Four brass sleeves in a 60 A connector each grip an 8 mm plug pin with four fingers, parted by 1 mm slits; warm brass slowly loses its spring, so each sleeve needs a clip that keeps pressing the fingers inward at up to 50 K above ambient. Measured from the sleeve's tip, the groove for the clip runs from 2.5 to 8.9 mm and is 10.4 mm across its floor, on a sleeve of 11 mm; the clip is pushed on over the tip by hand, a pin then moves each finger out by up to 0.25 mm, and the carrier around leaves a way of 12.3 mm. It carries no current, and 80,000 are needed a year.

The clip must add a lasting inward force in very little room. Spring steel holds its force at this temperature where brass relaxes, so I stamp and curl a C from 0.46 mm strip and nickel plate it.

It wraps 300 degrees. The gap lets it spring open over the 11 mm sleeve. At under 60 degrees the gap is also narrower than one finger, which spans about 79, so no finger is missed whichever way round the clip lies.

The strip is 6 mm wide, 0.4 less than the groove. It stands only 0.14 mm proud of the sleeve. With a pin in, it measures at most 11.3 + 0.5 = 11.8 mm across, inside the 12.3 mm way.

The shape is the clip as it sits. It is curled 12 degrees further, 12/300 × 10.8 = 0.4 mm on its diameter, so it already presses before a pin enters. The ends run out straight for 0.6 mm.

The model, in CadQuery:

```python
"""Sleeve spring, about the sleeve's axis Z; Z = 0 is the middle of its width, 5.7 mm behind the sleeve's tip."""

import math

import cadquery as cq

PHASE = (8, 35)
SLEEVE_WALL = 1.5
GROOVE_DEPTH = 0.3
CLIP_T, CLIP_WIDTH, CLIP_WRAP, CLIP_LEG = 0.46, 6, 300, 0.6


def clip_radius(pin):
    return pin / 2 + SLEEVE_WALL - GROOVE_DEPTH - 0.02


def polar(radius, angle, leg=0):
    """A point on a circle, moved on along the tangent by the length of a leg."""
    a = math.radians(angle)
    return (
        radius * math.cos(a) - leg * math.sin(a),
        radius * math.sin(a) + leg * math.cos(a),
    )


pin = PHASE[0]
r0 = clip_radius(pin)
r1 = r0 + CLIP_T

# An open ring with a straight leg at each end
clip = (
    cq.Workplane("XY", origin=(0, 0, -CLIP_WIDTH / 2))
    .moveTo(r0, -CLIP_LEG)
    .lineTo(r1, -CLIP_LEG)
    .lineTo(r1, 0)
    .threePointArc(polar(r1, CLIP_WRAP / 2), polar(r1, CLIP_WRAP))
    .lineTo(*polar(r1, CLIP_WRAP, CLIP_LEG))
    .lineTo(*polar(r0, CLIP_WRAP, CLIP_LEG))
    .lineTo(*polar(r0, CLIP_WRAP))
    .threePointArc(polar(r0, CLIP_WRAP / 2), (r0, 0))
    .close()
    .extrude(CLIP_WIDTH)
)

result = clip
```
